Two of these links carry the roll of a robot's wrist from a crank to the hand's joint piece, one pushing while the other pulls.
- The crank's axis and the wrist's roll axis are parallel and 90 mm apart. On each, two steel pins of 4.96 mm stand 13 mm either side of the axis.
- The links move in a gap 3.5 mm deep, between the joint piece and a plate that keeps them on their pins.
- A fixed stub of 9.6 mm diameter fills that gap on the wrist's roll axis.
- The wrist rolls 50 degrees each way. Torque is 7.5 N m rated and 15 peak.
- The pins are greased at assembly and then closed in for years.
- 600 a year.

At full roll the lever shrinks to 13 x cos 50 = 8.4 mm, so each link carries 7.5 / (2 x 0.0084) = 450 N, and 900 at peak. Ball bearings thin enough for the gap would not bear that, and pressed bushes would only add pieces. I make the whole link of phosphor bronze, so that its own eyes run on the steel pins. It is laser cut from 2.5 mm sheet, and both eyes are reamed to 5 mm in one jig, which fixes the 90 mm.

The eyes are 10 mm across. Beside the hole, 5 x 2.5 mm remains, which is 72 MPa at peak. Between the eyes the link narrows to 6 mm, because at full roll it passes the stub 8.4 mm off centre: half of 6 clears it by 0.5, and the eye's full width would hit it. Buckling over the thin way starts near 1050 N, just above the peak.

CAD program (CadQuery, mm):

```python
"""Wrist rod. Drawn hanging from the crank's pin; its eyes run greased on the steel pins."""

import math
import cadquery as cq

FOREARM_SEAM, FOREARM = 62, 248  # from the elbow
WRIST_Z = FOREARM_SEAM - FOREARM


def polar(radius, degrees):
    return radius * math.cos(math.radians(degrees)), radius * math.sin(math.radians(degrees))


CRANK_Z = -96
CROSS_HALF = 23.5
ROD_T = 2.5
PIN = 5
ROD_LENGTH = CRANK_Z - WRIST_Z

EYE_R = 5
HOLLOW_X, HOLLOW_Z, HOLLOW_R = 7, -8, 4  # the hollows that neck each eye down to the shank
SHANK = HOLLOW_X - HOLLOW_R  # half width

# the short flat between an eye and its hollow touches both circles
touch = math.degrees(
    math.atan2(HOLLOW_Z, HOLLOW_X) + math.acos((EYE_R + HOLLOW_R) / math.hypot(HOLLOW_X, HOLLOW_Z))
)
eye_x, eye_z = polar(EYE_R, touch)
dx, dz = polar(HOLLOW_R, touch)
neck_x, neck_z = HOLLOW_X - dx, HOLLOW_Z - dz

result = (
    cq.Workplane("XZ", origin=(0, -CROSS_HALF - 0.5, 0))
    .moveTo(SHANK, -ROD_LENGTH - HOLLOW_Z)
    .lineTo(SHANK, HOLLOW_Z)
    .tangentArcPoint((neck_x, neck_z), relative=False)
    .lineTo(eye_x, eye_z)
    .threePointArc((0, EYE_R), (-eye_x, eye_z))
    .lineTo(-neck_x, neck_z)
    .tangentArcPoint((-SHANK, HOLLOW_Z), relative=False)
    .lineTo(-SHANK, -ROD_LENGTH - HOLLOW_Z)
    .tangentArcPoint((-neck_x, -ROD_LENGTH - neck_z), relative=False)
    .lineTo(-eye_x, -ROD_LENGTH - eye_z)
    .threePointArc((0, -ROD_LENGTH - EYE_R), (eye_x, -ROD_LENGTH - eye_z))
    .lineTo(neck_x, -ROD_LENGTH - neck_z)
    .tangentArcPoint((SHANK, -ROD_LENGTH - HOLLOW_Z), relative=False)
    .close()
    .pushPoints([(0, 0), (0, -ROD_LENGTH)])
    .circle(PIN / 2)
    .extrude(ROD_T)
)
```
